- Leads enamelled copper wire of 0.3 to 2.0 mm, pushed in by hand, to the middle of a spinning three-blade cutter.
- Datum: its seat on the guard, z = 0, forward positive.
- Guard: nose with M20 × 1 external thread, 4.5 mm long, bore 16 mm.
- Blades: their fronts spin at z = 0 and form a funnel about 2.6 mm wide round the axis. Nothing may touch them.
- It is screwed on and off by hand, with no tool.
- The same piece must serve every wire size.
- It may be knocked sideways with 100 N. Dry workshop, varnish dust. 5,000 a year.

One throat has to serve all wires, so two sizes bracket it: the 2.0 mm wire and the 2.6 mm funnel of the blades. At 2.3 mm, thick wire passes freely and thin wire pushed straight in meets the funnel.

The throat is only 1.5 mm long. It sits in a boss that reaches back into the guard's nose and stops 1 mm short of the blades, so the wire has little room to wander. In front, a funnel narrows from 5 mm to the throat, inside a shallow dish.

The body is 27 mm across, wider than the 20 mm thread, which gives the fingers leverage. PA6 is tough enough for knocks and lets the wire slide. Injection moulding forms throat and funnel in the cavity; the M20 thread needs a core that unscrews. A piece that is round all over would turn with that core and not come off it, so the outside has twelve lengthwise grooves, 2 mm wide, 0.8 mm deep and open toward the front: they hold it in the cavity while the core turns, and give the fingers a grip. They end 1.5 mm short of the rear face, so that the mould parts on a plain round edge.

The part in build123d (millimetres):

```python
"""Wire guide. z = 0 is the rear face, which seats on the guard; forward is negative here, against the brief."""

from math import radians, tan
from build123d import *

DRAFT = 0.6
ROOT = 0.6
GUIDE_THREAD = 20
GUIDE_GRIP = 4.5
GUIDE_R, GUIDE_L, GUIDE_EDGE, GUIDE_BACK_EDGE = 13.5, 8, 1.4, 0.6
DISH_R, DISH_DEPTH, GUIDE_BOSS_R, FUNNEL_D, FUNNEL_END = 8.5, 2, 4.7, 5, -2.5
THROAT_D = 2.3
GROOVES, GROOVE_W, GROOVE_DEPTH, GROOVE_LAND = 12, 2, 0.8, 1.5  # GROOVE_LAND: left plain at the rear


def lean(length, angle=DRAFT):
    return length * tan(radians(angle))


def turned(points, rounds=None):
    """A solid of revolution about Z from (radius, z) corners; rounds: {corner's index: radius}."""
    with BuildPart(mode=Mode.PRIVATE) as body:
        with BuildSketch(Plane.XZ) as section:
            Polygon(*points, align=None)
            for corner, radius in (rounds or {}).items():
                fillet(section.vertices().sort_by_distance(points[corner])[0], radius)
        revolve(axis=Axis.Z)
    return body.part


boss_top, dish = 0.6 - GUIDE_L, DISH_DEPTH - GUIDE_L
with BuildPart() as guide:
    add(turned([(GUIDE_THREAD / 2, 0), (GUIDE_R, 0), (GUIDE_R - lean(GUIDE_L), -GUIDE_L), (DISH_R, -GUIDE_L), (DISH_R - 0.2, dish),
                (GUIDE_BOSS_R + 0.1, dish), (GUIDE_BOSS_R, boss_top), (FUNNEL_D / 2, boss_top), (THROAT_D / 2, FUNNEL_END), (THROAT_D / 2, -1),
                (2.7, -1), (3, -GUIDE_GRIP), (GUIDE_THREAD / 2, -GUIDE_GRIP)],
               {1: GUIDE_BACK_EDGE, 2: GUIDE_EDGE, 4: 0.4, 5: 0.4, 6: 0.4, 11: ROOT}))
    # grooves hold the piece in the cavity while the thread's core turns; they widen toward the front, where the cavity's ribs slide out
    with BuildSketch(Plane.XY.offset(-GUIDE_L)), PolarLocations(GUIDE_R - lean(GUIDE_L) - GROOVE_DEPTH, GROOVES):
        Rectangle(2 * GROOVE_DEPTH, GROOVE_W, align=(Align.MIN, Align.CENTER))
    extrude(amount=GUIDE_L - GROOVE_LAND, taper=DRAFT, mode=Mode.SUBTRACT)

result = guide.part
```
